- Carries a block camera inside a tilting ball and joins it to the two stub axles.
- Datum: the ball's centre; x along the tilt axis, z along the line of sight.
- Camera: 42 mm square body, its corners rounded to 5 mm, with two M3 threads in its -y side at x = ±10, z = 0.
- Stub axles: 12.01 mm in diameter, coming in along x from both sides and ending at x = ±25. Each has a flat 5 mm from its axis, facing -z, out to x = 32.
- Two ball shells clamp the piece between 9 mm bosses at (±27, ±22), whose faces stand at z = ±10. M3 screws pass through.
- Inside width of the ball: 66.4 mm along x.
- The camera's lead arrives through a hollow axle and must turn toward -z.
- Loads: 0.4 kg at 15 g, about 60 N, and 0.1 N·m from the tilt motor.
- The axles must be in line, or the bearings bind. 200 a year.

Alignment of the two axles decides the process. The cradle is one frame, milled from 6061-T6 bar, with both 12.03 mm seats reamed in line in a jig. The 0.02 mm play lets the axles slide in by hand.

The frame is 65 × 54 × 20 mm. Its length leaves 0.7 mm at each end inside the ball, and 20 mm fits between the shell bosses with 4 mm of metal above and below the seats. The window is 42.8 × 42.4 mm. Its -y wall, 6 mm thick, locates the camera, which two M3 screws pull against it.

Each axle sits in 7.5 mm of metal. At 30 N that is only 0.3 MPa; the length is there for alignment. An M3 set screw at x = ±28.7 presses on each flat and carries the motor's torque. At x = ±21.5 a 7 mm hole, open to the window, gives the lead room to turn aft.

The model, in build123d:

```python
"""Cradle. About the ball's centre: x along the tilt axis, z along the line of sight."""

from build123d import *

THROUGH = (-100, 100)
CRADLE_SIZE, CRADLE_T, CRADLE_WINDOW, CRADLE_SET_X, CRADLE_BORE = (65, 54), 20, ((-21.4, 21.4), (-21, 21.4)), 28.7, 12.03
CRADLE_LEAD_X, CRADLE_LEAD_D = 21.5, 7
SHELL_SCREWS = [(x, y) for x in (-27, 27) for y in (-22, 22)]
CAMERA_SCREW_X = 10


def patch(xs, ys, r=0, grow=0):
    with BuildSketch() as sketch:
        with Locations((sum(xs) / 2, sum(ys) / 2)):
            Rectangle(abs(xs[1] - xs[0]) + 2 * grow, abs(ys[1] - ys[0]) + 2 * grow)
        if r:
            fillet(sketch.vertices(), r + grow)
    return sketch.sketch


def centred(width, length, r=0, at=(0, 0)):
    return patch((at[0] - width / 2, at[0] + width / 2), (at[1] - length / 2, at[1] + length / 2), r)


def discs(d, spots=((0, 0),)):
    with BuildSketch() as sketch:
        with Locations(*spots):
            Circle(d / 2)
    return sketch.sketch


def both_sides(*spots):
    return [(side * x, y) for side in (1, -1) for x, y in spots]


def pad(sketch, z0, z1, on=Plane.XY, mode=Mode.ADD):
    return extrude(on.offset(z0) * sketch, z1 - z0, dir=on.z_dir, mode=mode)


def pocket(sketch, z0=THROUGH[0], z1=THROUGH[1], on=Plane.XY):
    pad(sketch, z0, z1, on, Mode.SUBTRACT)


def bore(d, z0=THROUGH[0], z1=THROUGH[1], spots=((0, 0),), on=Plane.XY):
    pocket(discs(d, spots), z0, z1, on)


with BuildPart() as cradle:
    pad(centred(*CRADLE_SIZE, 4), -CRADLE_T / 2, CRADLE_T / 2)
    pocket(patch(*CRADLE_WINDOW, 4.5))
    bore(3.4, spots=SHELL_SCREWS)
    bore(CRADLE_BORE, on=Plane.YZ)
    bore(CRADLE_LEAD_D, spots=both_sides((CRADLE_LEAD_X, 0)))  # the camera's lead turns aft here
    bore(3, z1=0, spots=both_sides((CRADLE_SET_X, 0)))
    bore(3.4, 0, spots=both_sides((CAMERA_SCREW_X, 0)), on=Plane.XZ)

result = cradle.part
```
